A robot's bag gripper has two long side beams, 60 mm high, with their inner faces 410 mm apart, and this part ties them together and carries one end of each of two rocking shafts. With the middle between the beams, at half their height, as datum, the shafts lie 150 mm to each side and 61 mm down, each in a ball bearing 20 x 42 x 12, and they rock through 52° at every pick with up to 1.4 kN on a bearing, mostly sideways. Bags pass below, so nothing may hang more than 130 mm under the datum; each kilogram counts at the end of the arm, and 480 are needed a year.

Low mass points to aluminium, and a flat plate is enough: a 60 mm bar between the beams with a rounded lobe under each shaft. The lobes end 95 mm below the datum and leave 13 mm of metal under the bearings.

The plate is 20 mm thick. A seat 12 mm deep takes the whole bearing, and the 8 mm behind it is cut to a 36 mm hole, so a 3 mm ledge holds the outer ring endways.

Each end has two M8 threads, 32 mm apart, and a 6 mm spring pin between them. The pin locates the plate and takes the shear, so the screws only clamp.

The outline is laser-cut. A laser's edge is too rough for bearings or for a square frame, so both seats and both ends are milled in one set-up. That fixes the shafts' distance and the 410 mm together. The edges are chamfered for the fitters' hands.

The part in CadQuery (millimetres):

```python
"""Cross plate, laid flat: the datum is at x = y = 0, x runs from beam to beam, and y is up when it is fitted.
The seats open at z = 20, and the back lies on z = 0. BEAM_Z and SHAFT_Z are heights from the top of the gripper's frame."""

import math
import cadquery as cq

LEAD_IN = 1  # chamfer at the mouth of a seat
EDGE_BREAK = 0.4  # chamfer on the cut edges that a hand meets
SEAT_FIT = 0.02
PITCH = {3: 0.5, 4: 0.7, 5: 0.8, 6: 1, 8: 1.25, 10: 1.5, 12: 1.75, 16: 2, 20: 2.5}
TAP_DRILL = {3: 2.5, 4: 3.3, 5: 4.2, 6: 5, 8: 6.8, 10: 8.5, 12: 10.2, 16: 14, 20: 17.5}
TOOLING_D = 6.8  # holes by which the plate is screwed to the machine's table
BEAM_H = 60
BEAM_Y = 205
BEAM_Z = -165
BEAM_SCREW_Z = 16
FRAME_PIN = 6
CROSS_T = 20
SHAFT_Y = 150
SHAFT_Z = -226
SHAFT_BEARING = (20, 42, 12)


def turned(profile, y):
    """A hole in the right-hand end, from (radius, depth) points."""
    return (
        cq.Workplane("XY", origin=(BEAM_Y, y, CROSS_T / 2))
        .polyline([(-depth, r) for r, depth in profile])
        .close()
        .revolve(360, (0, 0), (1, 0))
    )


def plain(y, d, depth):
    r = d / 2
    return turned([(0, 0), (r, 0), (r, depth), (0, depth + 0.6 * r)], y)


def tapped(y, m, thread):
    """Threads are drawn plain at their major diameter; the drill goes three pitches deeper."""
    r, depth = TAP_DRILL[m] / 2, thread + math.ceil(3 * PITCH[m])
    return turned([(0, 0), (m / 2, 0), (m / 2, thread), (r, thread), (r, depth), (0, depth + 0.6 * r)], y)


def upright_at(x):
    """Picks the edges whose centres are at this distance from the middle of the plate."""
    return lambda edge: abs(abs(edge.Center().x) - x) < 0.01


CROSS_SHAFT = SHAFT_Z - BEAM_Z
CROSS_SEATS = [(SHAFT_Y, CROSS_SHAFT), (-SHAFT_Y, CROSS_SHAFT)]
CROSS_TOOLING = [(60, 0), (-60, 0)]
END_HOLES = tapped(BEAM_SCREW_Z, 8, 22).union(tapped(-BEAM_SCREW_Z, 8, 22)).union(plain(0, FRAME_PIN, 12))

land = BEAM_Y - 4
half = [
    (SHAFT_Y - 62, -BEAM_H / 2),
    (SHAFT_Y - 30, CROSS_SHAFT - 34),
    (SHAFT_Y + 30, CROSS_SHAFT - 34),
    (land, -BEAM_H / 2),
    (BEAM_Y, -BEAM_H / 2),
    (BEAM_Y, BEAM_H / 2),
]

plate = (
    cq.Workplane("XY")
    .polyline(half + [(-x, y) for x, y in half[::-1]])
    .close()
    .extrude(CROSS_T)
)
plate = plate.edges("|Z").edges("<Y").fillet(30)
plate = plate.edges("|Z").filter(upright_at(SHAFT_Y - 62)).fillet(20)
plate = plate.edges("|Z").filter(upright_at(land)).fillet(3)
plate = plate.faces("<Z or >Z").edges().chamfer(EDGE_BREAK)

# bearing seats, with a lead-in at the mouth
plate = (
    plate.faces(">Z")
    .workplane(origin=(0, 0, CROSS_T))
    .pushPoints(CROSS_SEATS)
    .cboreHole(SHAFT_BEARING[1] - 6, SHAFT_BEARING[1] - SEAT_FIT, SHAFT_BEARING[2])
)
plate = plate.faces(">Z").edges("%CIRCLE").filter(lambda edge: edge.IsClosed()).chamfer(LEAD_IN)

plate = (
    plate.faces(">Z")
    .workplane(origin=(0, 0, CROSS_T))
    .pushPoints(CROSS_TOOLING)
    .hole(TOOLING_D)
)

result = plate.cut(END_HOLES).cut(END_HOLES.mirror("YZ"))
```
